The last gear in a cat toy's drive turns the wheel axle. Heights are measured along the axle from the car's middle.

1. Axle: 2.0 mm steel. A collar, 3.2 mm across with 0.2 mm chamfers, has its outer face at 9.3 mm; a knurl 2.08 mm over its crests runs from 10 to 13.4 mm.
2. The driving pinion has 9 teeth, module 0.4, 25°, shift +0.25, in PA6. It is at 6.8 mm centres and covers 11.6 to 14.1 mm.
3. On the pinion's axis, a wheel with a tip radius of 4.76 mm turns between 10.2 and 11.6 mm.
4. A fixed bearing face, a ring from 2.7 to 3.7 mm across, lies at 13.95 mm.
5. Torque is 13 mN m at the current limit and 48 mN m when a paw stops the wheel. Speed is 486 rpm.
6. Pulling the wheel off pushes the gear outward with about 15 N.
7. The grip on the axle must last through damp and dry rooms.

Make 400,000 a year.

What could go wrong here is the grip: a plastic bore on a thin axle that loosens with time. Acetal takes up little water, so the bore keeps its size, and it pairs well with the PA6 pinion. The bore is 1.99 mm, only 0.01 mm tight on the plain axle. The knurl bites in and carries the torque, so the plastic is hardly stretched and has little to creep from.

To use the whole knurl, a hub runs inward from the teeth to the collar at 9.3 mm. Its radius of about 1.87 mm stays clear of the wheel turning beside it. The collar takes the outward pull and passes it through the gear to the bearing face, 0.1 mm away.

The centre distance calls for 25 teeth. They are 2 mm wide and lie wholly inside the pinion's length. At 48 mN m the tooth force is 9.6 N, about 34 MPa at the root, roughly half of acetal's yield.

It is injection moulded; three dimples on the outer face hide the gate marks.

The model, in CadQuery:

```python
"""Output gear."""

import math
import cadquery as cq

DRAFT = 0.6
KNURL_TIGHT = 0.01
LEAD_IN = 0.3  # at bores, pegs and pockets
AXLE_D = 2
SHOULDER_Z = 9.3
PRESSURE, SHIFT, BACKLASH = 25, 0.25, 0.06
WHEEL_TOOTH, ROOT_ROUND = (1.1, 1.25), 0.35  # addendum and dedendum, and the height of the round root, in modules
COUNT, MODULE = 25, 0.4
OUTPUT_Z = (11.85, 13.85)
OUTPUT_HUB_R = 1.85
GATE_RING_R, GATE_DIMPLE = 2.8, (1.2, 0.25)  # three dimples in each wheel's web take the marks of its pin gates


def sin(degrees):
    return math.sin(math.radians(degrees))


def cos(degrees):
    return math.cos(math.radians(degrees))


def tan(degrees):
    return math.tan(math.radians(degrees))


def teeth(count, module, z):
    """An involute outline with round roots at height z; wheels are shifted in."""
    addendum, dedendum = WHEEL_TOOTH
    pitch = module * count / 2
    base, root, tip = pitch * cos(PRESSURE), pitch - module * (SHIFT + dedendum), pitch + module * (addendum - SHIFT)
    foot = root + module * ROOT_ROUND
    thick = module * (math.pi / 2 - 2 * SHIFT * tan(PRESSURE)) - BACKLASH / 2

    def involute(r):
        a = math.acos(min(base / r, 1))
        return math.tan(a) - a

    def at(r, side, k):
        half = math.degrees(thick / (2 * pitch) + involute(pitch) - involute(r))
        angle = 360 * k / count + side * half
        return r * cos(angle), r * sin(angle)

    middle = (foot + tip) / 2
    outline = cq.Workplane("XY", origin=(0, 0, z)).moveTo(*at(foot, -1, 0))
    for k in range(count):
        outline = (
            outline.threePointArc(at(middle, -1, k), at(tip, -1, k))
            .lineTo(*at(tip, 1, k))
            .threePointArc(at(middle, 1, k), at(foot, 1, k))
            .threePointArc(at(root, 0, k + 0.5), at(foot, -1, k + 1))
        )
    return outline.close()


def gate_marks():
    return [(GATE_RING_R * cos(a), GATE_RING_R * sin(a)) for a in (0, 120, 240)]


def make_output_gear():
    """It drives the axle through the knurl, and the axle's collar takes the pull on the wheel, so its bore is hardly stretched."""
    hub = (
        cq.Workplane("XY", origin=(0, 0, SHOULDER_Z))
        .circle(OUTPUT_HUB_R)
        .extrude(OUTPUT_Z[0] - SHOULDER_Z, taper=-DRAFT)
    )
    dimple_d, dimple_depth = GATE_DIMPLE
    return (
        teeth(COUNT, MODULE, OUTPUT_Z[0])
        .extrude(OUTPUT_Z[1] - OUTPUT_Z[0])
        .union(hub)
        .faces(">Z")
        .workplane(origin=(0, 0, 0))
        .hole(AXLE_D - KNURL_TIGHT)
        .faces("<Z")
        .edges(cq.selectors.RadiusNthSelector(0))
        .chamfer(LEAD_IN + KNURL_TIGHT / 2)
        .faces(">Z")
        .workplane(origin=(0, 0, 0))
        .pushPoints(gate_marks())
        .circle(dimple_d / 2 + dimple_depth * tan(30))
        .cutBlind(-dimple_depth, taper=30)
    )


result = make_output_gear()
```
